We need 12,000 a year of the fixed core of a small outer-rotor motor. It holds two ball bearings and the stator, and bolts to a frame. Datum: the frame's top face, z up along the shaft.

The frame is 2.4 mm thick. M2 x 4 screws come up through it on a 9 mm circle, and their tips must stay below the coils, which start at z = 3.4. The bearings are 1.5 x 4 x 2 mm, and their outer rings are 3.2 mm inside. The lower one ends flush at z = 0, the upper one at z = 8.3. The stator has a 5 mm bore and is 3 mm tall, and its underside lies at z = 4.3; a ring 6.1 mm across is bare steel there. A rotor 14.2 mm across turns above z = 4.

In a crash the shaft can take 40 N sideways at z = 16. Mass matters.

Both bearings must share one axis, so tube and seats are turned from 7075-T6 bar, which is light and holds a thread. The four lobes are then milled and tapped.

The flange is 1.6 mm thick: a 4 mm screw through the 2.4 mm frame ends flush with its top, 1.8 mm below the coils. Metal between the lobes is cut away to save mass.

A 6 mm pedestal rises to z = 4.3 and seats the stator on its bare steel. Above it the tube is 4.96 mm across, which leaves 0.02 mm a side for adhesive. The bearing seats are 3.99 mm for a light press, with 0.15 mm lead-ins. Between them the bore narrows to 3.3 mm, so its shoulders touch only the outer rings.

The crash load puts 40 x 15 / 6.3 = 95 N on the upper bearing. At the pedestal's step, 3 mm lower, that bends the tube to about 30 MPa, far below yield.

The model, in CadQuery:

```python
"""Motor base."""

import math
import cadquery as cq

SCREW_D = 2
MOTOR_SCREW_L = 4
LEAD_IN = 0.15
PLATE_T = 2.4
MOUNT_PCD = 9
FLANGE_T, BASE_LOBE_R, BASE_VALLEY_R = MOTOR_SCREW_L - PLATE_T, 1.65, 3  # the screws end flush, clear of the coils
PEDESTAL_D, TUBE_D, TUBE_TOP = 6, 5, 8.3
BEARING_D, BEARING_W, SHOULDER_D = 4, 2, 3.3  # 681X-ZZ, 1.5 x 4 x 2
BEARING_SEAT = BEARING_D - 0.01
STATOR_Z = 4.3
GLUE_GAP = 0.04


def polar(radius, angle):
    return radius * math.cos(math.radians(angle)), radius * math.sin(math.radians(angle))


def four_lobes(lobe_r, valley_r):
    """The outline round a motor's four screws."""
    half = MOUNT_PCD / 2 / math.sqrt(2)
    valley_at = half + math.sqrt((lobe_r + valley_r) ** 2 - half ** 2)
    # each lobe runs into its valley on the line between their centres
    share = lobe_r / (lobe_r + valley_r)
    valley_x, valley_y = polar(valley_at, 45)
    x = MOUNT_PCD / 2 + (valley_x - MOUNT_PCD / 2) * share
    y = valley_y * share
    join_r, join_angle = math.hypot(x, y), math.degrees(math.atan2(y, x))

    outline = cq.Workplane("XY").moveTo(*polar(join_r, -join_angle))
    for angle in (0, 90, 180, 270):
        outline = (
            outline
            .threePointArc(polar(MOUNT_PCD / 2 + lobe_r, angle), polar(join_r, angle + join_angle))
            .threePointArc(polar(valley_at - valley_r, angle + 45), polar(join_r, angle + 90 - join_angle))
        )
    return outline.close()


bearing = cq.Workplane("XY").circle(BEARING_SEAT / 2).extrude(BEARING_W)

result = (
    four_lobes(BASE_LOBE_R, BASE_VALLEY_R)
    .extrude(FLANGE_T)
    .union(cq.Workplane("XY").circle(PEDESTAL_D / 2).extrude(STATOR_Z))
    .union(cq.Workplane("XY").circle((TUBE_D - GLUE_GAP) / 2).extrude(TUBE_TOP))
    .faces("<Z").workplane(origin=(0, 0, 0))
    .hole(SHOULDER_D)
    .cut(bearing)
    .cut(bearing.translate((0, 0, TUBE_TOP - BEARING_W)))
    # both bearing mouths and the tube's outer rim
    .faces("<Z or >Z")
    .edges(cq.selectors.BoxSelector((-1, -1, -1), (1, 1, TUBE_TOP + 1)))
    .chamfer(LEAD_IN)
    .faces("<Z").workplane(origin=(0, 0, 0))
    .polarArray(MOUNT_PCD / 2, 0, 360, 4)
    .hole(SCREW_D)
)
```
